A tailgate hangs on two ears, one at each lower corner of a load bed. Design the ear.

From the hinge line, the rear face of the bed's corner post is 17 mm forward; the post is 30 mm wide. The gate turns through 90° on a shoulder screw, 10 mm in diameter, which is fixed in the gate's end. Between that end and the screw's head there are 10 mm for your ear. The hardest case is a 200 kg load sliding against the closed gate while the bed is tipped at 45°: about 700 N on each ear, straight back from the post. Dust and rain get in, and nobody will oil it. The build is ten ears a year.

The ear is a flat plate on edge, so I cut it from 6 mm S355 by laser and weld its straight end to the post. No bend is needed.

Six millimetres in a 10 mm gap leave 4 mm of side play, which takes up weld scatter between two hinges more than a metre apart. The hole is drilled to 10.5 mm: half a millimetre over the screw, so that grit does not jam it.

The plate is 32 mm high, and that length of weld holds it on the post. Behind the hole 8.75 mm of metal remain, with the corners rounded to 13 mm. At 700 N the section beside the hole, 21.5 x 6 mm, sees about 5 MPa, and the hole's wall 12 MPa. Stiffness and wear decide the thickness, not strength.

The model, in build123d:

```python
"""Gate hinge ear."""

from math import acos, sin, tan
from build123d import *

CUT = Mode.SUBTRACT
HOME = Location()


def spot(axis, u, v, w):
    """The point at w along the axis, and at u, v on the two other axes in the order x, y, z."""
    return Vector({"x": (w, u, v), "y": (u, w, v), "z": (u, v, w)}[axis])


def rounded(points, radii, closed=True):
    """Straight lines through the points, with an arc of the given radius in each corner."""
    stops = []
    for k, (p, r) in enumerate(zip(points, radii)):
        if not r or not closed and k in (0, len(points) - 1):
            stops.append((p, None, p))
            continue
        a, b = (points[k - 1] - p).normalized(), (points[(k + 1) % len(points)] - p).normalized()
        half = acos(a.dot(b)) / 2
        stops.append((p + a * (r / tan(half)), p + (a + b).normalized() * (r / sin(half) - r), p + b * (r / tan(half))))
    edges = []
    for k, (start, middle, end) in enumerate(stops):
        if middle is not None:
            edges.append(Edge.make_three_point_arc(start, middle, end))
        following = stops[(k + 1) % len(stops)][0]
        if (closed or k < len(stops) - 1) and (following - end).length > 1e-6:
            edges.append(Edge.make_line(end, following))
    return Wire(edges)


def sketch(axis, w, corners, r=0):
    """A face across the axis at w; a corner is (u, v), or (u, v, its own radius)."""
    return Face(rounded([spot(axis, c[0], c[1], w) for c in corners], [c[2] if len(c) > 2 else r for c in corners]))


def pad(axis, start, end, corners, r=0, mode=Mode.ADD, at=HOME):
    way = (at * Pos(spot(axis, 0, 0, end - start))).position - at.position
    extrude(at * sketch(axis, start, corners, r), way.length, way.normalized(), mode=mode)


def boss(axis, start, end, d, centres=((0, 0),), mode=Mode.ADD, at=HOME):
    way = spot(axis, 0, 0, end - start)
    add([at * Solid.make_cylinder(d / 2, way.length, Plane(spot(axis, u, v, start), z_dir=way)) for u, v in centres], mode=mode)


def holes(axis, start, end, d, centres=((0, 0),), at=HOME):
    boss(axis, start, end, d, centres, CUT, at)


reach = 17
hole = 10.5

with BuildPart() as part:
    pad("x", -3, 3, [(reach, -16), (reach, 16), (-14, 16, 13), (-14, -16, 13)])
    holes("x", -3, 3, hole)

result = part.part
```
